Hold a starter battery down in the hull of a tracked robot, yet let it slide out to the rear without taking the holder away.

- Battery: 18 kg, 278 wide, 190 high, 175 long in the sliding direction; its upper edges have a radius of 5.5.
- It stands on a 6 mm floor, drilled for one M6 screw 175 to each side of the battery's middle. The screws are M6 x 12 and come from below, the only side within reach.
- A fuse block on one pole ends 24 behind the battery's middle, and stands higher than the lid.
- The hull's walls are 239 from the middle.
- Shocks: 5 g upward.
- Damp, with some acid mist.
- 25 a year.

With access only from below, the holder needs its own threads. I bend a hoop from 6 mm S235 with two feet, each tapped M6. The screw passes the 6 mm floor and fills all 6 mm of thread. Slackening both screws frees the hoop, and the battery slides out under it.

Inside, the hoop is 279 wide and 190 high: half a millimetre of play at each side, and contact on top. The inside bends of R6 clear the battery's rounded edges.

The strap is 40 mm wide and centred on the battery, so it passes the fuse block by 4 mm. At 5 g the battery pushes up with 18 x 9.81 x 5 = 883 N. Spread over the 279 mm span, that bends the top with 31 N m, or 128 MPa. The feet end 191 mm from the middle, well inside the hull. A powder coat protects the steel.

CAD program (CadQuery, mm):

```python
"""Battery strap. Its screws come from under the hull; slackened, it lets the battery slide out."""

import cadquery as cq

SIDES = (-1, 1)
BATTERY = (175, 278, 190)
BATTERY_PLAY = 0.5
BATTERY_STRAP_T = 6
BATTERY_SCREW_Y = 175

half, top, t = BATTERY[1] / 2 + BATTERY_PLAY, BATTERY[2], BATTERY_STRAP_T
end = BATTERY_SCREW_Y + 16

strap = (
    cq.Workplane("YZ")
    .polyline([
        (-end, 0), (-half, 0), (-half, top), (half, top), (half, 0), (end, 0),
        (end, t), (half + t, t), (half + t, top + t), (-half - t, top + t), (-half - t, t), (-end, t),
    ])
    .close()
    .extrude(20, both=True)
)

# inside of the bends, then outside
strap = (
    strap.edges("|X")
    .filter(lambda e: abs(e.Center().y) < BATTERY_SCREW_Y and t / 2 < e.Center().z < top + t / 2)
    .fillet(t)
)
strap = (
    strap.edges("|X")
    .filter(lambda e: abs(e.Center().y) < BATTERY_SCREW_Y and not t / 2 < e.Center().z < top + t / 2)
    .fillet(2 * t)
)

screws = cq.Workplane("XY").pushPoints([(0, s * BATTERY_SCREW_Y) for s in SIDES]).circle(6 / 2).extrude(t)

result = strap.cut(screws)
```
